A stereo camera looks out of the front of a robotic mower, and this part holds its module and its 1.5 mm cover glass on the camera housing's flat face. Positions count from the point midway between the lenses: the 16 mm lens barrels sit 30.5 mm to each side and reach 5.8 mm in front of the face; 21.5 mm higher are a 9 mm round sensor, 7 mm to the left as seen from the front, and a 5.5 x 8 mm one, 7 mm to the right; both reach 5.5 mm in front of the face. The module's board lies 6 mm behind the face and has screw holes for 2.9 mm screws 22 mm to each side and 17 mm up; the face has a window 92 mm wide, through which the module passes, and M2.5 threads at ±57.5 mm, 15 mm down, and at ±42.5 mm, 32.5 mm up. It stands in sun and hose water, and 30,000 are needed a year.

Lenses and glass should be located by the same piece, so that their gap doesn't depend on the housing. The bezel is injection moulded in ASA, which stands the sun unpainted.

A 2.5 mm flange lies on the housing's face and takes the four screws. It is glued to the face all round the window, which seals the joint. From it a hollow snout rises to 8 mm. The glass is glued into a 1.5 mm recess in its front, on a continuous land 1.7 mm thick, which keeps out the water. Its inner face lies 6.5 mm out, 0.7 mm in front of the lenses.

The lens openings are 17 mm, so they leave 0.5 mm round each barrel. The sensors' openings are centred 21.5 mm above the lenses, just as the sensors are, which leaves at least 0.5 mm round each sensor. At 22 mm, only 0.5 mm higher, the round sensor would touch the lower edge of its 10 mm opening. Two bosses reach back to the module's board, 6 mm behind the face, and the module is screwed on from the rear before the bezel goes onto the housing. The snout narrows towards the top with the flange, and its walls have draft so that it leaves the mould straight forward.

The model, in FreeCAD:

```python
"""Camera bezel. Built with z pointing out of the camera's face, which is z = 0, and y up; the point midway between the lenses is at x = 0, y = 215."""

import math
import FreeCAD as App
import Part
from FreeCAD import Vector

LENS_Y, LENS_Z, TOF_Y, TOF_Z = 30.5, 215, -7, 236.5
BEZEL = [(64.5, 195, 5), (64.5, 216, 5), (45, 252.5, 4)]
SNOUT, SNOUT_DEPTH = [(60, 200.5, 12), (36.5, 250, 8)], 8
BEZEL_SCREWS = [(s * y, z) for y, z in ((57.5, 200), (42.5, 247.5)) for s in (-1, 1)]
WALL = 2.5
PILOT3 = 2.3
BOSS3 = 6
MODULE_HOLES = [(-22, 232), (22, 232)]
SIDES = (-1, 1)


def tan(degrees):
    return math.tan(math.radians(degrees))


def rect(x0, x1, y0, y1, r):
    return [(x0, y0, r), (x1, y0, r), (x1, y1, r), (x0, y1, r)]


def pad(x, y, long, wide, r):
    return rect(x - long / 2, x + long / 2, y - wide / 2, y + wide / 2, r)


def across(half):
    """A whole outline from its half on the + side of its first coordinate."""
    return [*half, *[(-p[0], *p[1:]) for p in reversed(half)]]


def plan(points, z=0, grow=0):
    """The wire of a convex, anticlockwise outline with rounded corners at height z, grown all round."""
    corners = []
    for k, p in enumerate(points):
        before, here, after = (Vector(q[0], q[1], z) for q in (points[k - 1], p, points[(k + 1) % len(points)]))
        u, v = (here - before).normalize(), (after - here).normalize()
        turn = math.atan2(u.cross(v).z, u.dot(v))
        out = Vector(u.y + v.y, -u.x - v.x, 0).normalize()
        here = here + out * (grow / math.cos(turn / 2))
        r = p[2] + grow
        back_off = r * math.tan(turn / 2)
        corners.append((here - u * back_off, here - out * (r / math.cos(turn / 2) - r), here + v * back_off))
    edges = []
    for corner, following in zip(corners, [*corners[1:], corners[0]]):
        edges.append(Part.Arc(*corner).toShape())
        edges.append(Part.LineSegment(corner[-1], following[0]).toShape())
    return Part.Wire(edges)


def slab(points, root, tip, draft=1.0, grow=0):
    """An outline at height root, drawn to height tip and narrowing by its draft."""
    base = plan(points, root, grow)
    if not draft:
        return Part.Face(base).extrude(Vector(0, 0, tip - root))
    end = plan(points, tip, grow - abs(tip - root) * tan(draft))
    return Part.makeLoft([base, end], True, True)


def peg(at, root, tip, d, draft=0.0):
    """A boss or a core pin, d across at its root."""
    place, axis, high = Vector(at[0], at[1], root), Vector(0, 0, tip - root), abs(tip - root)
    if draft:
        return Part.makeCone(d / 2, d / 2 - high * tan(draft), high, place, axis)
    return Part.makeCylinder(d / 2, high, place, axis)


def pegs(points, root, tip, d, draft=0.0):
    return [peg(p, root, tip, d, draft) for p in points]


def pilots(points, mouth, end, d):
    """Cored holes for screws that form their own thread."""
    return pegs(points, mouth, end, d, 0.6)


def bosses(points, root, tip, d, draft=0.7):
    """Bosses that are d across at their tips."""
    return pegs(points, root, tip, d + 2 * abs(tip - root) * tan(draft), draft)


bezel = slab(across(BEZEL), 0, WALL, 1).fuse(slab(across(SNOUT), 1, SNOUT_DEPTH, 2)).removeSplitter()
bezel = bezel.cut(slab(across(SNOUT), -1, SNOUT_DEPTH - 3.2, 2, -2))
bezel = bezel.cut(slab(across(SNOUT), SNOUT_DEPTH + 1, SNOUT_DEPTH - 1.5, 1, -1.5))
bezel = bezel.fuse(bosses(MODULE_HOLES, SNOUT_DEPTH - 2, -6, BOSS3)).removeSplitter()
bezel = bezel.cut([
    *pegs(BEZEL_SCREWS, -1, 4, 2.8),
    *pegs([(s * LENS_Y, LENS_Z) for s in SIDES], 0, 9, 17),
    peg((TOF_Y, TOF_Z), 0, 9, 10),
    slab(pad(-TOF_Y, TOF_Z, 7, 10, 1), 0, 9, 0),
    *pilots(MODULE_HOLES, -7, 3.5, PILOT3),
])

result = bezel.removeSplitter()
Part.show(result)
```
